This plate closes one end of a magnetic fluid brake: it carries 0.48 mWb outward from a core to a disc stack, and a shaft seal runs on it. Take the face against the stack as zero, z away from the stack.

A 19 mm core butts against the plate at z −0.8, and its 12 mm pilot passes through the centre. The splined hub on the stack side has a 22.4 mm bore, 36 mm outside, and must be centred and sealed with a 31 × 1 O-ring. Six M3 tie rods sit on R13.4 from 0°, and two 3 mm pins at 90° and 270° carry 20 Nm. Two coil leads in a 2.7 mm sleeve leave at R9.6, 270°. A fork's 45 mm end face clamps the back at z 5. The lip seal, for a 48.5 mm shaft, spans z 1.55 to 4.95; its lip touches only from 1.55 to 2.15. The housing round it is bored 52.5, with a shoulder at z −0.15, and turns against the plate; axial float reaches 0.32 mm. Make 2,000 a year.

Flux sets the material and thickness. I use mild steel, 5 mm thick. The tightest place is the ring of rod and pin holes, where 59 mm of the circumference is left: 59 × 5 = 295 mm², so 0.48 mWb gives 1.63 T, below mild steel's saturation near 2 T.

The plate is turned on both faces. A 0.8 mm step of 22.36 mm centres it in the hub's bore. An O-ring groove 0.8 mm deep, from 30.8 to 33.6 mm across, lies outside the tie rods and squeezes the 1 mm ring by 0.2 mm.

The outside is a 48.5 mm land with a lead-in chamfer for the lip, 1 mm long and 0.4 mm deep. Electroless nickel gives the land a hard, rust-free skin. A thin 52.2 mm rim stands from z 0.45 to 1.1, so it clears the shoulder by 0.6 mm and the seal by 0.45 mm, both more than the 0.32 mm float. The back is relieved by 0.4 mm outside 45 mm, so only the fork's face is clamped.

The part in CadQuery (millimetres):

```python
"""Side plate. z = 0 is the pole face."""

import cadquery as cq

SHEAR_OD = 48.4
SPLINE_BORE = 22.4
RODS = 6
ROD_R = 13.4
ROD_HOLE = 3.2
KEY_PIN_D = 3
KEY_PINS = [(0, ROD_R), (0, -ROD_R)]
CORE_PILOT_D = 12
POLE_T, POLE_D, POLE_STEP, POLE_RELIEF = 5, 52.2, 0.8, 0.4  # the side plates
RIM_BACK = 0.45
SEAL_LAND = 48.5
SEAL_LAND_AT = 1.1
STATIC_GROOVE = (30.8, 33.6, 0.8)
LEAD_AT, LEAD_D = (0, -9.6), 2.5
BEARING_D = 45
FIT = 0.02
LEAD_IN = 0.4

SEAL_LAND_PROFILE = [(BEARING_D / 2, POLE_T), (BEARING_D / 2, POLE_T - POLE_RELIEF), (SEAL_LAND / 2 - LEAD_IN, POLE_T - POLE_RELIEF),
                     (SEAL_LAND / 2, POLE_T - POLE_RELIEF - 1), (SEAL_LAND / 2, SEAL_LAND_AT)]
RIM_PROFILE = [(SHEAR_OD / 2 - 0.1, 0), (SHEAR_OD / 2, RIM_BACK), (POLE_D / 2, RIM_BACK)]

step, bore = (SPLINE_BORE - 2 * FIT) / 2, CORE_PILOT_D / 2
inner, outer, deep = STATIC_GROOVE

part = (
    cq.Workplane("XZ")
    .polyline([(bore + LEAD_IN, -POLE_STEP), (step - 0.3, -POLE_STEP), (step, 0.3 - POLE_STEP), (step, 0), *RIM_PROFILE,
               (POLE_D / 2, SEAL_LAND_AT), *SEAL_LAND_PROFILE[::-1], (bore, POLE_T), (bore, LEAD_IN - POLE_STEP)])
    .close()
    .revolve(360, (0, 0, 0), (0, 1, 0))
)
part = part.cut(cq.Workplane("XY").circle(outer / 2).circle(inner / 2).extrude(deep))

result = (
    part.copyWorkplane(cq.Workplane("XY", origin=(0, 0, POLE_T)))
    .polarArray(ROD_R, 0, 360, RODS)
    .hole(ROD_HOLE)
    .pushPoints(KEY_PINS)
    .hole(KEY_PIN_D - FIT)
    .pushPoints([LEAD_AT])
    .hole(LEAD_D)
)
```
